Sideways stiffness is what we lack on a folding camera mast. The mast is a 30 mm square aluminium tube, 918 mm tall above its hinge. On the hinge axis a 30 mm round aluminium stub runs out from each side of it, as far as 126 mm from the mast's centre. The fronts of tube and stubs lie in one plane.

If someone pushes the top sideways with 100 N, the joint between tube and stubs takes 92 N m. Design a piece that relieves it. It moves with the mast.

Stay in front of that plane, within 10 mm of it, and below 200 mm above the axis. Keep within 100 mm either side of the centre, because the hinge's ears stand beyond. It works outdoors. One to a machine, 12 a year.

Since tube and stubs share a front plane, a flat plate can lie across all three with no folds. I laser-cut it from 3 mm 5052-H32 and weld it on.

It is shaped like an A. Its feet stand on the stubs, centred 80 mm either side, and its top runs up the mast to 184 mm. The 92 N m becomes a pull in one leg and a push in the other: 92 / 0.159 = 580 N, or about 630 N along the sloping leg. With 21 mm of width at the foot, or 19.5 mm square to the leg, that is 11 MPa. The pushed leg would buckle only at about 2 kN.

The top is 26 mm wide, which leaves 2 mm of the mast's width on each side. From 5 mm below the top the plate is wider than the mast, so the long welds run behind it, down the mast's sides to the cut-out. The middle is cut out up to 106 mm, where it would carry little. The feet reach 6 mm below the axis, so the welds run along the front of each stub. The outer corners are rounded for the powder coat.

The model, in build123d:

```python
"""Mast brace, drawn lying flat: y runs up the mast from the hinge axis, z forward from the front plane of tube and stubs."""

from build123d import *

THICK = 3
BRACE_W, BRACE_H, BRACE_TOP, BRACE_LEG, BRACE_CROTCH = 180, 184, 26, 21, 106


def outline(points, plane=Plane.XY):
    """A closed sketch through (x, y) or (x, y, corner radius)."""
    area = sum(a[0] * b[1] - a[1] * b[0] for a, b in zip(points, points[1:] + points[:1]))
    with BuildSketch(plane) as sketch:
        Polygon(*[p[:2] for p in (points if area > 0 else points[::-1])], align=None)
        for x, y, radius in (p for p in points if len(p) == 3):
            fillet(sketch.vertices().sort_by_distance((x, y, 0))[0], radius)
    return sketch.sketch


def wall(plane, points, thickness, mode=Mode.ADD):
    """A flat of a sheet-metal piece, from its plane upward."""
    extrude(outline(points, plane), thickness, mode=mode)


def both_halves(half):
    return half + [(-p[0], *p[1:]) for p in half[::-1]]


foot = BRACE_W / 2 - BRACE_LEG
taper = (BRACE_W - BRACE_TOP) / 2 / BRACE_H
with BuildPart() as brace:
    wall(Plane.XY, both_halves([(foot - taper * BRACE_CROTCH, BRACE_CROTCH, 3), (foot, -6), (BRACE_W / 2, -6, 2), (BRACE_TOP / 2, BRACE_H, 3)]), THICK)

result = brace.part
```
